This part closes the inner side of a toy robot's left lower leg and keeps the moving parts in. Datum: plane midway between the legs x = 0, x outward, y rearward, z up from the sole; mm.

- The outer shell meets it at x 20. Two 2.2 × 6.5 screws from the inner side go into posts at (y, z) = (0, 54.5), ending at x 20, and (4, 19), ending at x 29.
- A thigh bar, 9.4 wide (x) × 14 deep, centred on x 20, y 0, enters from above and slides 20, its lower end going from about z 48 to 28. It is a channel, open on its inner side and at its lower end, with 2 mm walls in front and behind; inside it is 10 wide (y) and clear up to x 20.7. The upper screw's post passes through a slot in its outer wall. The bar also tilts 7.5° about a line at z 61.25, its lower end outward. A lifted leg must keep that angle by friction.
- The foot, with its inner face at x 11.95, turns on a 3 mm pivot 2.3 long at (−7.5, 14). When it stands flat, the shin leans 3.5° forward; from there it folds 90° up into the front of the shin, its toe reaching z 39.6. It should click at both ends.
- The opposite leg leaves room down to x 1.
- The inner face is in view and should look mechanical.
- 100,000 a year.

The cover has to guide and brake two moving parts without added springs, so its own thin wall does the springing. It is ABS, injection moulded, with a 1.5 mm floor.

Three ribs, 1.2 mm thick, carry the inner edges of the bar's two walls. Walls guide it in front and behind. Two beads squeeze the bar by 0.18 mm a side, about 10 mm below the line it tilts about. On that lever their friction keeps a lifted leg at its angle.

At the ankle, a round boss stands 0.18 mm into the foot's side and presses on it. A ramped pad 0.45 mm higher makes the click at both ends of the foot's swing. The pivot's bearing is sunk in the boss, under a dome on the outside that gives it depth.

The front stays open up to z 42.6 for the folded foot. Both screws sit in wells, so their heads lie below the surface. Rods, fins and a blister form the relief on the inner face.

The model, in build123d:

```python
"""Left shin cover."""

import math
from functools import cache
from build123d import *

WALL = 1.5
RIB = 1.2
DRAFT = 1
PRELOAD = 0.18                          # how far each sprung face is drawn into what it grips; mouldings stray 0.05 a side
BEAD_R = 0.8                            # friction beads
PILOT_D, SCREW_HOLE_D = 1.7, 2.4
WELL_D = 4.8
WELL_BOSS_D = 7.2
BAR_X = (-3.2, 6.2)
BAR_Y = 7
BAR_W, BAR_PLAY = BAR_X[1] - BAR_X[0], 0.2
SHIN_TOP, SHIN_FRONT, SHIN_BACK, SHIN_X, SHIN_SEAM = 62, -20, 8.8, 10, 20
SHIN_SCREWS, SHIN_SCREWS_X = [(0, 54.5), (4, 19)], (SHIN_SEAM, 29)      # y, z; where each boss meets the cover's
BAR_RIBS_Z = (31, 40, 49.3)
BAR_BEAD_Z = 51.4                       # two beads of the cover squeeze the bar 10 below the line that the shin rocks about
RECESS_TOP, RECESS_X, RECESS_RIBS = 42.6, 24.9, [(-11.3, 26.6), (-10, 34)]      # y, z of the ribs' edges; the folded foot lies on the lower one
RECESS_BACK = [(-BAR_Y - 0.1 - WALL, RECESS_TOP), (-BAR_Y - 0.1 - WALL, 26.5), (-3.6, 18)]      # y, z
SHIN_PANEL = [(-8, 52), (-5.5, 53.5), (1.5, 45), (3, 26), (-2.5, 19.5), (-4, 22), (-3.5, 44)]
SHIN_BLISTER = [(-4, 41, 1), (-1.5, 41, 1), (-1, 28, 1), (-4, 27.5, 1), (-8, 31, 3), (-8, 37.5, 3)]
SHIN_RODS = [[(-12.5, 53), (-13.6, 45), (-13.2, 37.5)], [(-13.2, 33.5), (-13.2, 26)], [(-4.8, 19.3), (-2.8, 15.5), (0.5, 13.3)]]
SHIN_EYES = [(-12, 55), (-13, 35.5), (2.5, 12.9)]
SHIN_FINS_Y, SHIN_FINS_Z = [-15 + 1.8 * k for k in range(5)], (17.8, 26.5)
ANKLE = (18.2, -7.5, 14)
FOOT_W = 12.8
TRUNNION_D, TRUNNION_L, TRUNNION_PLAY = 3, 2.3, 0.25      # the foot's pivots are moulded on
ANKLE_HALF = FOOT_W / 2 - ANKLE[2] * math.tan(math.radians(0.6))      # the foot's drafted half width at its pivot
ANKLE_CAM, ANKLE_CAM_H = [(-9.5, -1.6), (-7, 0.05), (-7, 4.05), (-9.5, 4.2)], 0.45      # y, z from the ankle; the foot clicks off this ramped pad at both ends of its swing
KNEE_BADGE = [(-2, 59.4), (4.6, 59), (9, 51.5), (3.6, 43.6), (-2, 43.2)]      # from the seam, z


def spot(axis, u, v, h):
    """The point at height h along an axis; u and v are the other two coordinates, in the order x, y, z."""
    return Vector(*{"x": (h, u, v), "y": (u, h, v), "z": (u, v, h)}[axis])


def slope(degrees):
    return math.tan(math.radians(degrees))


def rect(u0, u1, v0, v1, r=0):
    return [(u0, v0, r), (u1, v0, r), (u1, v1, r), (u0, v1, r)]


def corners(outline, inset):
    """Each corner (u, v, radius) of an outline drawn in by inset: start, middle and end of its round, its centre and its turn."""
    points = [complex(*p[:2]) for p in outline]
    hand = math.copysign(1, sum((a.conjugate() * b).imag for a, b in zip(points, points[1:] + points[:1])))
    found = []
    for k, p in enumerate(points):
        come, go = p - points[k - 1], points[(k + 1) % len(points)] - p
        come, go = come / abs(come), go / abs(go)
        turn = math.atan2((go / come).imag, (go / come).real)
        side = math.copysign(1, turn)
        p += 1j * hand * inset * (come + go) / (1 + math.cos(turn))
        r = outline[k][2] if len(outline[k]) > 2 else 0
        r = max(r - inset * hand * side, 0) if r else 0
        start = p - come * r * math.tan(abs(turn) / 2)
        centre = start + 1j * side * come * r
        found.append((start, centre + (start - centre) * complex(math.cos(turn / 2), math.sin(turn / 2)), p + go * r * math.tan(abs(turn) / 2), centre, turn))
    return found


def tiers(axis, outline, *levels):
    """A solid through copies of an outline, each level a (height, inset): flat flanks and conical corners."""
    deepest = [corners(outline, inset) for _, inset in levels]
    outline = [p if all(abs(ring[k][0] - ring[k][3]) > 0.05 for ring in deepest) else p[:2] for k, p in enumerate(outline)]
    rings = [[(*(spot(axis, p.real, p.imag, h) for p in c[:4]), c[4]) for c in corners(outline, inset)] for h, inset in levels]
    about, faces = spot(axis, 1, 0, 0).cross(spot(axis, 0, 1, 0)), []
    for low, high in zip(rings, rings[1:]):
        for k, (a, b) in enumerate(zip(low, high)):
            faces.append(Face(Wire.make_polygon([low[k - 1][2], a[0], b[0], high[k - 1][2]])))
            if a[0] != a[2]:
                faces.append(Face.revolve(Edge.make_line(a[0], b[0]), abs(math.degrees(a[4])), Axis(a[3], about * a[4])))
    for ring in (rings[0], rings[-1]):
        edges = [Edge.make_line(ring[k - 1][2], c[0]) for k, c in enumerate(ring)] + [Edge.make_three_point_arc(*c[:3]) for c in ring if c[0] != c[2]]
        faces.append(Face(Wire(edges)))
    return Solid(Shell(faces))


def prism(axis, outline, root, tip, draft=DRAFT, inset=0, true_at=None):
    """An outline extruded from root to tip, narrowing by the draft; it has its drawn size at the root or at true_at."""
    way, true_at = math.copysign(slope(draft), tip - root), root if true_at is None else true_at
    return tiers(axis, outline, *[(h, inset + (h - true_at) * way) for h in (root, tip)])


def turned(axis, centre, profile):
    """A (radius, height) profile revolved about a line along the axis."""
    section = Face(Wire.make_polygon([spot(axis, centre[0] + r, centre[1], h) for r, h in profile]))
    return Solid.revolve(section, 360, Axis(spot(axis, *centre, 0), spot(axis, 0, 0, 1)))


def post(axis, centre, d, root, tip, draft=0.5, lead=0):
    """A round boss or core pin of diameter d at its root, with a chamfer at its tip."""
    r, way = d / 2 - abs(tip - root) * slope(draft), math.copysign(1, tip - root)
    return turned(axis, centre, [(0, root), (d / 2, root), *([(r, tip - way * lead), (r - lead, tip)] if lead else [(r, tip)]), (0, tip)])


def pilot(axis, centre, mouth, floor, d=PILOT_D, draft=0.6):
    """A cored hole with a lead-in, of diameter d at half its depth."""
    way, taper = math.copysign(1, floor - mouth), abs(floor - mouth) / 2 * slope(draft)
    r = d / 2 + taper
    return turned(axis, centre, [(0, mouth - way), (r + 0.3, mouth - way), (r + 0.3, mouth), (r, mouth + 0.3 * way), (d / 2 - taper, floor), (0, floor)])


def screw_well(axis, centre, outside, seat):
    """The recess for a screw's head from the outside down to its seat, and the hole through the seat's floor."""
    way, r = math.copysign(1, seat - outside), WELL_D / 2
    return turned(axis, centre, [(0, outside), (r + abs(seat - outside) * slope(0.6), outside), (r, seat), (SCREW_HOLE_D / 2, seat),
                                 (SCREW_HOLE_D / 2, seat + way * (WALL + 0.3)), (0, seat + way * (WALL + 0.3))])


def stripe(path, width):
    """The outline of a line of some width."""
    points = [complex(*p) for p in path]
    ways = [(b - a) / abs(b - a) for a, b in zip(points, points[1:])]
    across = [1j * width * (a + b) / abs(a + b) ** 2 for a, b in zip(ways[:1] + ways, ways + ways[-1:])]
    return [(q.real, q.imag) for q in [p + n for p, n in zip(points, across)] + [p - n for p, n in zip(points, across)][::-1]]


def knee_badge(way):
    """Half of the hexagon on the shin: way 1 on the outer shell, -1 on the cover."""
    outline = [(SHIN_SEAM + way * u, z) for u, z in KNEE_BADGE]
    steps = tiers("y", outline, (SHIN_FRONT + 0.5, -0.6), (SHIN_FRONT - 0.4, 0.3)) + tiers("y", outline, (SHIN_FRONT - 0.3, 1.1), (SHIN_FRONT - 1, 1.7))
    return steps & prism("x", rect(SHIN_FRONT - 1, 0, 30, 70), SHIN_SEAM, SHIN_SEAM + way * 12)


def bar_opening(way=-1):
    """The bar's way through the top of the cover (-1) or of the outer shell (1); it lets the shin rock sideways."""
    end = SHIN_SEAM + way * BAR_W / 2
    return prism("x", rect(-BAR_Y - 0.15, BAR_Y + 0.15, SHIN_TOP - WALL - 0.3, SHIN_TOP + 1), SHIN_SEAM - way, end + way * BAR_PLAY, 0.5, 0, end)


def shin_rooms():
    """The bar's channel, and a room in front of its guide wall."""
    top, side = SHIN_TOP - WALL, BAR_Y + 0.1
    channel = [(-side, top), (side, top), (side, 11.6, 1.4), (-2.1, 11.6), (-2.1, 18.4), (-side, 26.9)]
    return [prism("x", outline, 26, SHIN_X + WALL, 0.5, 0, 15) for outline in (channel, rect(SHIN_FRONT + WALL, -side - WALL, RECESS_TOP + WALL, top))]


def foot_recess():
    return prism("x", [(-45, RECESS_TOP), *RECESS_BACK, (-3.6, -10), (-45, -10)], 26, SHIN_X + WALL, 0.6, 0, SHIN_SEAM)


@cache
def shin_outside():
    x = SHIN_X
    with BuildPart() as cover:
        add(prism("x", [(SHIN_FRONT, SHIN_TOP), (SHIN_BACK, SHIN_TOP), (SHIN_BACK, 10, 3), (SHIN_FRONT + 1, 10, 3), (SHIN_FRONT, RECESS_TOP - 2)], SHIN_SEAM, x))
        add(knee_badge(-1))
        add(prism("x", SHIN_PANEL, x + 0.2, x - 0.3, 20))
        add([prism("x", stripe(path, 0.8), x + 0.2, x - 0.6, 10) for path in SHIN_RODS])
        add([turned("x", at, [(1.1, x + 0.2), (2.4, x + 0.2), (2.2, x - 0.9), (1.3, x - 0.9)]) for at in SHIN_EYES])
        add(tiers("x", SHIN_BLISTER, (x + 0.2, 0), (x - 0.8, 0.2), (x - 1.2, 0.7)))
        add([prism("x", rect(y, y + 1.1, *SHIN_FINS_Z), x + 0.2, x - 0.8, 12) for y in SHIN_FINS_Y])
        add(turned("x", ANKLE[1:], [(0, x + 0.2), (2.8, x + 0.2), (2.7, x - 1), (2.1, x - 1.8), (1, x - 2.3), (0, x - 2.4)]))
    return cover.part


def shin_wells():
    return [screw_well("x", at, SHIN_X - 2, end - WALL) for at, end in zip(SHIN_SCREWS, SHIN_SCREWS_X)]


def ankle_pit():
    """The bearing of the foot's inner trunnion, under the dome."""
    side = ANKLE[0] - ANKLE_HALF
    return pilot("x", ANKLE[1:], side + PRELOAD, side - TRUNNION_L - 0.3, TRUNNION_D + TRUNNION_PLAY)


@cache
def make_left_shin_cover():
    guide, floor, side = SHIN_SEAM - BAR_W / 2 - BAR_PLAY / 4, SHIN_X + WALL, ANKLE[0] - ANKLE_HALF + PRELOAD
    with BuildPart() as cover:
        add(shin_outside())
        add([*shin_rooms(), foot_recess()], mode=Mode.SUBTRACT)
        add(prism("x", stripe([(-BAR_Y - 0.1 - WALL / 2, RECESS_TOP - 0.3), (-BAR_Y - 0.1 - WALL / 2, 26.7), (-3.1, 18.6)], WALL - 0.1), SHIN_SEAM - 1, RECESS_X - 0.5))
        add([post("x", at, WELL_BOSS_D + 0.2, SHIN_X + 1, end) for at, end in zip(SHIN_SCREWS, SHIN_SCREWS_X)])
        add([prism("x", rect(-BAR_Y - 0.5, BAR_Y + 0.5, z, z + RIB), SHIN_X + 1, guide) for z in BAR_RIBS_Z])       # the bar runs on these
        add([post("x", (s * (BAR_Y - PRELOAD + BEAD_R - 0.04), BAR_BEAD_Z), 2 * BEAD_R, floor - 0.2, SHIN_SEAM - 0.2, 0.5, 0.45) for s in (-1, 1)])
        add([prism("x", rect(y, -BAR_Y - WALL + 0.3, z, z + RIB), SHIN_X + 1, 17) for y, z in RECESS_RIBS])
        add(turned("x", ANKLE[1:], [(0, floor - 0.1), (3.1, floor - 0.1), (2.1, side), (0, side)]))       # it presses on the foot; the cover's wall is the spring
        add(Pos(0, *ANKLE[1:]) * tiers("x", ANKLE_CAM, (floor - 0.1, (floor - 0.1 - side) / slope(35)), (side + ANKLE_CAM_H, ANKLE_CAM_H / slope(35))))
        add([bar_opening(), ankle_pit(), *shin_wells()], mode=Mode.SUBTRACT)
    return cover.part


result = make_left_shin_cover()
```
